Design the lower side member of a welded machine frame. One pattern serves left and right; we need 40 a year. Measure lengths from its front end and heights from its underside.

Three 80 mm square cross beams butt against the inner face, flush in height, at 40, 994 and 1803. Three 40 mm square posts stand on top at 20, 1195 and 1823, each bringing down up to 1 kN. A 40 mm square tie meets the front end, centred 50 up. The rear cover's inner face is at 1843.

Cover flanges are held from below by M5 screws at 78, 598, 1118, 1310 and 1710. The first three also earth their cover, so the steel round those holes must stay bare. On the right-hand side, two upright flat bars, 30 mm wide, are welded to the inner face at 1265 and 1745, and a thin equipment plate takes M5 screws there at 820 and 1130, 58 up. Indoor use.

The sill joins beams and posts, so its section follows theirs: 40 mm wide under the posts and 80 mm high beside the beams. A rectangular tube of mild steel, 3 mm in the wall, is sawn to 1843 mm and welds readily.

The worst post stands 201 mm from one beam in a span of 809 mm. It makes 1000 × 0.201 × 0.608 / 0.809 = 151 N m. With a section modulus of 14 cm³ that is 11 MPa, so a thicker wall gains nothing.

The M5 threads are tapped straight into the wall, where 3 mm gives almost four turns. That is enough for covers and a light plate, and saves welded nuts. All seven holes are in every sill, so one pattern fits both sides; on the left the two side holes face outward and stay empty. The sill is powder-coated with the finished frame. All seven holes are plugged first, to keep powder out of the threads, and the underside is masked round those at 78, 598 and 1118, since powder there would cut the cover off from earth.

CAD program (FreeCAD, mm):

```python
"""Side sill. Y runs to the rear and Z up; the origin is midway across the width, 460 behind the front end and 40 above the underside."""

import FreeCAD as App
import Part
from FreeCAD import Vector

UP = Vector(0, 0, 1)
RIGHT = Vector(1, 0, 0)
T = 2  # thickness of the covers and of the equipment plate
PITCH = {5: 0.8}

SKIRT_Z = 140
RIGHT_X = 620
REAR_Y = 1385
WING_SEAM_Y = -459
BAY_SEAM_Y = 735
SIDE_MID_Y = (WING_SEAM_Y + BAY_SEAM_Y) / 2
TUBE = 40
TUBE_WALL = 3
BEAM = 80
PANEL_DEPTH = 30
BEAM_Z = SKIRT_Z + T + BEAM / 2
POST_X = RIGHT_X - PANEL_DEPTH - TUBE / 2
POST_Y = (-440, BAY_SEAM_Y, REAR_Y - T - TUBE / 2)
AIR_X = POST_X - TUBE / 2
VENT_SCREWS = [Vector(POST_X, SIDE_MID_Y + y, SKIRT_Z) for y in (-520, 0, 520)]
BAY_SCREWS = [Vector(POST_X, y, SKIRT_Z) for y in (850, 1250)]
AIR_PLATE_SCREWS = [Vector(AIR_X - T, y, 200) for y in (360, 670)]


def bar(span, u, v, w, h, radius):
    """A bar along Y, centred on x = u and z = v, with its long edges rounded."""
    length = span[1] - span[0]
    box = Part.makeBox(w, length, h, Vector(u - w / 2, span[0], v - h / 2))
    return box.makeFillet(radius, [e for e in box.Edges if abs(e.Length - length) < 1e-6])


def tube(span, u, v, w=TUBE, h=TUBE, wall=TUBE_WALL):
    outside = bar(span, u, v, w, h, wall + 1)
    return outside.cut(bar(span, u, v, w - 2 * wall, h - 2 * wall, 1))


def tap(points, way, m=5, length=10, grip=T):
    """Threads that go two pitches past each screw."""
    depth = length - grip + 2 * PITCH[m]
    return [Part.makeCylinder(m / 2, depth, at + way * grip, way) for at in points]


def make_side_sill():
    sill = tube((POST_Y[0] - TUBE / 2, POST_Y[2] + TUBE / 2), POST_X, BEAM_Z, TUBE, BEAM)
    sill = sill.cut(tap(VENT_SCREWS + BAY_SCREWS, UP) + tap(AIR_PLATE_SCREWS, RIGHT))
    # moved from the machine's coordinates to the sill's own origin
    return sill.translated(Vector(-POST_X, 0, -BEAM_Z))


result = make_side_sill()
Part.show(result)
```
